- Ties the heads of a forklift mast's two outer uprights together, while the inner masts slide up between them.
- Datum: truck centre line, and the uprights' rear faces.
- Uprights: channels with their backs at ±320, open toward the middle, 38 mm wide across the truck and 111 front to back.
- At full lift a roller presses on each channel's flange near the top with up to 10.7 kN, 28 mm inside the channel's back, and so twists it.
- Lift chains run at ±75; their rear sides are 74 mm behind the uprights' rear faces.
- A cross tie of the next mast passes through. It reaches 47 mm behind the datum out to ±258, and widens to ±274 at 30 mm behind it.
- Nothing limits the space to the rear. One per truck, 150 a year.

A bar welded only to the rear faces would hold the spacing but do little against twist. So the yoke wraps round each upright: it lies against the rear flange and runs forward along the outside of the web with an arm 26 mm thick, to 8 mm short of the front face.

The crossbar sits behind everything that moves. Its front edge is 76.5 mm behind the uprights' rear faces, just clear of the chains, and its inner corners are cut back for the passing tie.

The roller's twist is 10.7 kN x 28 mm = 0.3 kN·m. The bar, 38 mm deep and 40 mm high, has 9,600 mm³ against it, about 31 MPa. Stiffness is what the section buys: the channels stay parallel.

It is flame cut in one piece from 40 mm S355, so no joint lies in the corners. The outer corners are rounded to 60 mm.

Two inner corners take the uprights' square rear edges. Cut plain, each would keep a radius from the flame, which would hold the yoke off the flange or the web by up to its own size. So each has a relief hole of 6 mm, centred on the corner; 23 mm of the arm remains beside it.

The model, in build123d:

```python
"""Mast yoke. Wraps round the heads of the outer uprights.

x is measured from the truck's centre line. y runs forward from the truck's own datum, so the uprights'
rear faces lie at y = 879.5 (MAST_REAR). z = 0 is the yoke's underside.
"""

from build123d import *

SIDES = (1, -1)
ROLLER_D = 78
REACH_ROLLER_D = 88
TRACK_PLAY = 1
RAIL_T, RAIL_H, REACH_RAIL_H = 16, 38, 46
RAIL_W, REACH_RAIL_W = (d + TRACK_PLAY + 2 * RAIL_T for d in (ROLLER_D, REACH_ROLLER_D))
LEG_BACK = 376
RAIL_TIP = LEG_BACK - REACH_RAIL_H
MAST_Y = 935
STAGE_GAP = 4
MAST_REAR, MAST_FRONT = MAST_Y - RAIL_W / 2, MAST_Y + RAIL_W / 2
OUTER_X, MIDDLE_X, INNER_X, CARRIAGE_X = (RAIL_TIP - 10 - k * (RAIL_H + STAGE_GAP) for k in range(4))
TIE_T = 40
OUTER_TIE_Y = (765, 803)
WRAP_RELIEF = 6  # in the corner of each arm, for the upright's edge


def mirrored(points):
    return [(s * x, y) for s in SIDES for x, y in points]


def symmetric(half):
    """An outline from its right half."""
    return [*half, *((-x, y) for x, y in reversed(half) if x)]


def outline(points, mode=Mode.ADD):
    Polygon(*points, align=None, mode=mode)


def holes(points, d):
    with Locations(*points):
        Circle(d / 2, mode=Mode.SUBTRACT)


def corners(sketch, points):
    """The vertices of a sketch nearest to these points."""
    return [sketch.vertices().sort_by_distance((*p, 0))[0] for p in points]


rear, inner = OUTER_TIE_Y
wide = OUTER_X + 26
with BuildPart() as part:
    with BuildSketch() as plan:
        outline(symmetric([(OUTER_X - 50, rear), (wide, MAST_REAR - 25), (wide, MAST_FRONT - 8), (OUTER_X, MAST_FRONT - 8), (OUTER_X, MAST_REAR), (MIDDLE_X + 8, MAST_REAR), (MIDDLE_X + 8, inner + 35), (MIDDLE_X - 20, inner)]))
        fillet(corners(plan, mirrored([(OUTER_X - 50, rear), (wide, MAST_REAR - 25)])), 60)
        holes(mirrored([(OUTER_X, MAST_REAR)]), WRAP_RELIEF)
    extrude(amount=TIE_T)

result = part.part
```
